Behind the mouth of a watertight cable connector, this housing covers the terminals and anchors the cable clamp. Datum: its front joint face, z rearward.
- Front housing: groove of radius 20.3 to 22.3 with an O-ring needing 1.15 mm of room, 2.65 deep; M3 × 10 screws at x ±26.3, entering inserts by 5.5 mm.
- Insert: flange 38.7 mm, rear face at z 0, pushed back with 150 N; terminal screws and barriers reach radius 19 and z 17, centred on 90°, 210° and 330° from x toward y and 10 mm wide at their outer ends.
- Rubber bushing: flange 27 mm, 5 thick, front at z 40.5, to be squeezed by a fifth; cable to 18.5 mm.
- Collet behind it, and a cone ring sliding from z 62 to 57: rounded hexagons 29.3 and 29.5 across flats, neither may turn.
- Nut: M39 × 1.5, z 65 to 75.5, travel 5 mm, locked in small steps all along it by a 2.2 mm flat-tipped screw.
- Sealed spigot: O-ring on a 29.9 mm groove, 2 mm cord.
- Outdoors; 50,000 a year.

An M39 × 1.5 thread is coarse enough to form in the tool, so the housing is one PA6 V0 moulding, with slides for the thread and a core for the wiring room.

A 1.5 mm register enters the front groove and squeezes the O-ring. Six stays run up the inside wall and carry the insert. They touch its flange over about 1.05 × 1.2 mm each, so 150 N gives 20 MPa.

A 2.5 mm cross wall at z 40.5 seats the bushing. The hexagon begins 4 mm behind it, and that shoulder stops the collet once the 5 mm flange is squeezed to 4. The hexagon also keeps collet and cone ring from turning the cable.

Behind it, the tail's bore is about 33 mm, which presses the spigot's O-ring by 22 to 25%. Twelve notches, 2.4 wide, cross the thread for the locking screw. Small nicks ahead of the nut show where they lie, but only over the first 2.5 mm of its travel: they end at z 62, and the nut's front edge moves from z 64.5 to 59.5. They must run on to z 58 to show at every setting. Each ear is 19 mm long, with the screw's head sunk to leave 4.5 mm of grip.

CAD program (CadQuery, mm):

```python
"""Rear housing. z = 0 is the front joint face, but z runs forward here: the brief's z 40.5 is -40.5."""

from math import cos, radians, sin, tan
import cadquery as cq

WALL, DRAFT, PLAY = 2.5, 0.6, 0.25
SLOPE = tan(radians(DRAFT))
NECK_R = 23.3
GROOVE_R, GROOVE_W, REGISTER_L, REGISTER_PLAY = 20.3, 2, 1.5, 0.1  # the rear housing's register enters the groove
EAR_AT = 26.3
EAR_R = 4.1
EAR_FLANK = 30
REAR_EAR_L = 19
CLEAR_D = 3.4
HEAD_ROOM_D = 5.9
EAR_GRIP = 4.5
TUBE_L, TUBE_END_R, TUBE_BORE_R = 65, 21.2, GROOVE_R + REGISTER_PLAY
TAIL_M = 39
TAIL_BORE_R = 16.4
NOTCHES, NICK_W, NICK_DEPTH, NICK_END = 12, 0.8, 0.4, -62  # the locking notches run out in nicks ahead of the nut
NOTCH_W, NOTCH_R = 2.4, 18
SEAT_Z, SEAT_R, SEAT_CORNER, SEAT_WALL, SEAT_FOOT = -40.5, 14.8, 6.5, 1.4, -61  # a hexagon that keys collet and cone ring
STAYS, STAY_R, STAY_T = 6, 18.3, 1.2
CABLE_BORES = 18.5, 14.5, 11.5, 9  # of the rubber bushing and three smaller ones nested in it; only the first counts here, for the cross wall's hole
BUSH_FLANGE_R = 13.5
BUSH_FLANGE = 5
COLLET_Z = SEAT_Z - 0.8 * BUSH_FLANGE  # a shoulder stops the collet when the flange is squeezed by a fifth
NUT_Z = -64.5
NUT_L = 11
NUT_TURN = -13
NUT_TRAVEL = 5
SKIRT_R = 21.6
LOCK_BACK = 5.2
NUT_BACK = NUT_Z - NUT_L


def turned(points):
    """Revolves an outline of (radius, z) about z."""
    return cq.Workplane("XZ").polyline(points).close().revolve(360, (0, 0, 0), (0, 1, 0))


def cored(d, z0, z1, at=((0, 0),), draft=DRAFT):
    """Holes of diameter d at z0 that widen by the draft toward z1."""
    mouths = cq.Workplane("XY", origin=(0, 0, z1)).pushPoints(at).circle(d / 2 + abs(z1 - z0) * tan(radians(draft)))
    return mouths.extrude(z0 - z1, taper=draft)


def pair(r):
    return [(r, 0), (-r, 0)]


def ear_outline():
    tip = EAR_AT + EAR_R / sin(radians(EAR_FLANK))
    side = tip * tan(radians(EAR_FLANK))
    return cq.Sketch().polygon([(tip, 0), (0, side), (-tip, 0), (0, -side), (tip, 0)]).vertices().fillet(EAR_R)


def seat_outline(r):
    """The gland's rounded hexagon, r from the axis to its flats."""
    corner = r / cos(radians(30))
    points = [(corner * cos(radians(60 * i)), corner * sin(radians(60 * i))) for i in range(6)]
    return cq.Sketch().polygon(points + points[:1]).vertices().fillet(SEAT_CORNER + r - SEAT_R)


def lock_notch():
    """Groove through the tail's thread, which takes the locking screw's tip at any setting of the nut."""
    end = NUT_Z - LOCK_BACK + NUT_TRAVEL
    notch = cq.Workplane("XY")
    for r, width, z in (NOTCH_R, NOTCH_W, end), (TUBE_END_R - NICK_DEPTH, NICK_W, NICK_END - NICK_W / 2):
        notch = notch.union(
            cq.Workplane("YZ", origin=(r, 0, NUT_BACK))
            .slot2D(2 * (z - NUT_BACK) + width, width, 90)
            .extrude(SKIRT_R - r)
        )
    return notch


register_r, cup_l = GROOVE_R + GROOVE_W - REGISTER_PLAY, SEAT_Z + WALL - SEAT_FOOT

part = cq.Workplane("XY").placeSketch(ear_outline()).extrude(-REAR_EAR_L, taper=DRAFT)
part = part.union(turned([
    (0, REGISTER_L), (register_r - 0.25, REGISTER_L), (register_r, REGISTER_L - 0.5), (register_r, 0), (NECK_R, 0),
    (TUBE_END_R, -TUBE_L), (TAIL_M / 2, -TUBE_L), (TAIL_M / 2, NUT_BACK + 0.8), (TAIL_M / 2 - 0.8, NUT_BACK),
    (TAIL_BORE_R + 0.55, NUT_BACK), (TAIL_BORE_R + 0.1, NUT_BACK + 1), (TAIL_BORE_R, -TUBE_L),
    (BUSH_FLANGE_R + 0.5, -TUBE_L), (BUSH_FLANGE_R + PLAY, SEAT_Z), (0, SEAT_Z)]))
part = part.cut(
    cq.Workplane("XY", origin=(0, 0, -TUBE_L))
    .placeSketch(seat_outline(SEAT_R + (TUBE_L + COLLET_Z) * SLOPE))
    .extrude(TUBE_L + COLLET_Z, taper=DRAFT)
)

# wiring room, less the gland's cup and the stays that bear on the insert
room = turned([(0, REGISTER_L), (TUBE_BORE_R, REGISTER_L), (TUBE_BORE_R, 0), (TUBE_END_R - WALL + 0.25, SEAT_FOOT), (0, SEAT_FOOT)])
room = room.cut(
    cq.Workplane("XY", origin=(0, 0, SEAT_FOOT))
    .placeSketch(seat_outline(SEAT_R + SEAT_WALL + cup_l * SLOPE))
    .extrude(cup_l, taper=DRAFT)
)
for r, length in (SEAT_R, cup_l), (STAY_R + SEAT_FOOT * SLOPE, -SEAT_FOOT):
    room = room.cut(
        cq.Workplane("XY", origin=(0, 0, SEAT_FOOT))
        .polarArray(r, 0, 360, STAYS)
        .rect(6, STAY_T - 2 * SEAT_FOOT * SLOPE, centered=(False, True))
        .extrude(length, taper=DRAFT)
    )
part = part.cut(room)

notch = lock_notch()
for i in range(NOTCHES):
    part = part.cut(notch.rotate((0, 0, 0), (0, 0, 1), 90 + NUT_TURN + i * 360 / NOTCHES))

part = part.cut(cored(CABLE_BORES[0] + 1, SEAT_Z, SEAT_Z + WALL))
part = part.cut(cored(CLEAR_D, -EAR_GRIP, 0, pair(EAR_AT)))
part = part.cut(cored(HEAD_ROOM_D, -EAR_GRIP, -REAR_EAR_L, pair(EAR_AT)))

result = part
```
